Please design the lid over the hull hatch of our tracked survey robot. It keeps the hull watertight to IP67 and carries the payload, up to 250 N, on two rails.

Measure from the middle of the hatch, which is 244 wide and 446 long. M4 threads stand round it on a rectangle of 268 x 472, at 4 equal gaps across and 7 along. A sponge gasket under the lid is squeezed to 3 mm by spacers at the threads. The rails are 30 wide, 450 long and 15 high, centred at x = ±115, with M4 screws at y = ±70 and ±210. Hull ears rise at x = ±144. Stud heads 11 mm across stick inward from them to x = ±140.3, at y = 45 and 145, just above the lid, which must lift straight up past them. Ten a year.

The lid has to press evenly on a soft gasket, so I want stiffness from a thin plate. It is 2 mm mild steel, laser-cut flat and powder-coated.

At 282 x 486 its edge lies 7 mm outside the screw line and 3 mm inside the ears. The 22 screw holes are 4.5 mm, about 67 mm apart.

The payload needs no thicker sheet. The sponge is soft, so the spacers carry the load, and each rail's centre is only 19 mm inside their line. Even if all 250 N stood over one 67 mm gap between screws, the sheet would bend at 250 x 19 / (67 x 2² / 6) = 106 MPa, against a yield of 235. The 15 mm high rail also stiffens the lid lengthwise. Eight holes of 5.4 mm take closed clinch nuts for the rail screws, so no water follows the threads. These holes lie inside the gasket, and a clinched shank alone may leak. So they are masked from the powder, and the nuts are pressed in after coating, bedded in sealant.

A plain edge at x = 141 would catch the stud heads, which reach in to 140.3. Four notches, 2.5 deep and 16 long, leave 1.8 mm in front of each head and 2.5 at either side.

The model, in FreeCAD:

```python
"""Lid."""

import FreeCAD as App
import Part
from FreeCAD import Vector

SIDES = (1, -1)
CLEAR = {3: 3.4, 4: 4.5, 5: 5.5, 6: 6.6, 8: 9, 10: 11, 12: 12.3}
CLINCH = {4: (5.4, 7.9), 5: (6.4, 8.7)}  # shank and body of a self-clinching nut
SKIN_T = 2
HATCH_Y = 5
LID = (282, 486)
LID_SCREW_SPAN, LID_SCREW_GAPS = (268, 472), (4, 7)
EARS = [(50, 292), (150, 292)]
LID_NOTCH = (2.5, 16)  # lets the lid rise past the stud heads on the ears
RAIL_X = 115
RAIL_SCREWS = (-210, -70, 70, 210)


def lid_screws():
    (width, length), (across, along) = LID_SCREW_SPAN, LID_SCREW_GAPS
    return [(width * (i / across - 0.5), length * (j / along - 0.5))
            for i in range(across + 1) for j in range(along + 1) if i in (0, across) or j in (0, along)]


def rounded_plate(width, length, radius, x=0, y=0):
    plate = Part.makeBox(width, length, SKIN_T, Vector(x - width / 2, y - length / 2, 0))
    corners = [e for e in plate.Edges if abs(e.CenterOfMass.z - SKIN_T / 2) < 1e-6]
    return plate.makeFillet(radius, corners)


lid = rounded_plate(*LID, 7)

cutters = [Part.makeCylinder(CLEAR[4] / 2, SKIN_T, Vector(x, y, 0)) for x, y in lid_screws()]
cutters += [Part.makeCylinder(CLINCH[4][0] / 2, SKIN_T, Vector(side * RAIL_X, y, 0))
            for side in SIDES for y in RAIL_SCREWS]
cutters += [rounded_plate(2 * LID_NOTCH[0], LID_NOTCH[1], 2, side * LID[0] / 2, y - HATCH_Y)
            for side in SIDES for y, _ in EARS]

result = lid.cut(cutters)
Part.show(result)
```
